- Joins five 15 A converters and one monitor to two DC bars and the mains, at the rear of a subrack.
- Datum: middle of the width, subrack's lower edge.
- Bays centred at ±36.5, ±109.5, ±182.5; the monitor's is at -182.5.
- Sockets: 18 left of each bay's centre, 89 up. DIN 41612, H15 for converters, F32 for the monitor. Locks 90 apart.
- M4 standoffs: 5 left of each bay's centre, 36 and 143 up.
- Air: 4.4 l/s a converter, through bulkhead slots that span 35 × 52, centred 9.5 right of the bay's centre and 86 up.
- Bars: 20 wide, from above through an opening between -34.5 and 69.5, each to an M6 terminal with 16 pins on a 3.6 grid, 132 up.
- Mains: three 6 mm² leads behind a 32 A breaker, from above, 9.52 apart, the middle one at 187 and 49 up.
- Signals: nine sense and coil leads, 5 apart in a column at -172, centred 85 up; probe, alarm and host cables from the rear, at -182.5 and 90 up.
- Space: 434 wide, from 26.5 to 152.5 up.
- Plugging force: up to 100 N a module.
- 2,000 a year.

The main question is where 75 A leaves the board. With a terminal at one end, the last section would carry all of it. I put the negative terminal at -20 and the positive at 55, between the middle sockets. Either then collects three modules from one side and two from the other, so no section sees more than 45 A. Both places lie under the opening for the bars.

The board is high-Tg FR4, 428 × 119 and 2 mm thick, with four layers of heavy copper. It clears the space by 3.5 mm above and below.

Five windows of 36 × 52 match the bulkhead's slots. Above them a strip 37 high is left for the DC bus, and below them one of 30 for the mains. Two M4 screws stand 13 mm beside each socket's centreline, one near each end, and take the plugging force there.

The board as drawn can't take the mains or the signal leads: it has no holes for their terminals. Before it is made, it needs those of a three-way 32 A terminal on a 9.52 mm pitch, centred at 187 and 49 up, and of a nine-way one on a 5 mm pitch, upright at -172 and centred 85 up. The probe, alarm and host cables need theirs too, between the nine-way terminal and the next socket.

The part in FreeCAD (millimetres):

```python
"""Backplane."""

import FreeCAD as App
import Part
from FreeCAD import Vector

T = 1.5
RAIL_H = 23.5
PANEL_Z = 179
FLOOR, DECK = RAIL_H + T, PANEL_Z - RAIL_H  # upper faces
PITCH = 73
BAYS = [(i - 2.5) * PITCH for i in range(6)]
BACK_T = 2
BACK_SIZE = (428, 119)
BACK_WINDOW, BACK_WINDOW_AT = (36, 52), (9.5, 86)
BACK_SCREWS = [(x - 5, z) for x in BAYS for z in (36, 143)]
BACK_HOLE = 4.5
POST_Z = 132
POST_PITCH = 3.6
LEAD_HOLE = 1.6
SOCKET_X = -18
LOCK_HOLE = 2.8
SOCKET_LOCKS = [(-0.3, -45), (-0.3, 45)]
H15, F32 = [("dz"[n % 4 == 0], n) for n in range(4, 33, 2)], [(row, n) for n in range(2, 33, 2) for row in "zd"]
SOCKET_ROWS = {"z": -5.08, "d": 5.08}
MINUS_POST, PLUS_POST = -20, 55  # between the middle sockets: no section of the backplane carries more than three modules' current
CASE_H = 128
CASE_Z = FLOOR + CASE_H / 2


def contacts(kind, rows):
    """Where a connector's pins meet the board; contact 2 is at the top."""
    return [(rows[row], (16.5 - n) * 2.54) for row, n in kind]


def rounded_plate(size, x, y):
    """A plate centred on x, y, with its upright edges rounded."""
    plate = Part.makeBox(size[0], size[1], BACK_T, Vector(x - size[0] / 2, y - size[1] / 2, 0))
    return plate.makeFillet(2, [e for e in plate.Edges if e.BoundBox.ZLength > BACK_T / 2])


def holes(points, diameter):
    return [Part.makeCylinder(diameter / 2, BACK_T, Vector(x, y, 0)) for x, y in points]


windows = [rounded_plate(BACK_WINDOW, x + BACK_WINDOW_AT[0], BACK_WINDOW_AT[1]) for x in BAYS[1:]]

locks = [(x + SOCKET_X + dx, CASE_Z + dz) for x in BAYS for dx, dz in SOCKET_LOCKS]
leads = [
    (x + SOCKET_X + dx, CASE_Z + dz)
    for kind, bays in ((F32, BAYS[:1]), (H15, BAYS[1:]))
    for x in bays
    for dx, dz in contacts(kind, SOCKET_ROWS)
]
posts = [
    (x + (i - 1.5) * POST_PITCH, POST_Z + (j - 1.5) * POST_PITCH)
    for x in (MINUS_POST, PLUS_POST)
    for i in range(4)
    for j in range(4)
]

result = rounded_plate(BACK_SIZE, 0, (FLOOR + DECK - T) / 2).cut(
    windows
    + holes(BACK_SCREWS, BACK_HOLE)
    + holes(locks, LOCK_HOLE)
    + holes(leads + posts, LEAD_HOLE)
)
Part.show(result)
```
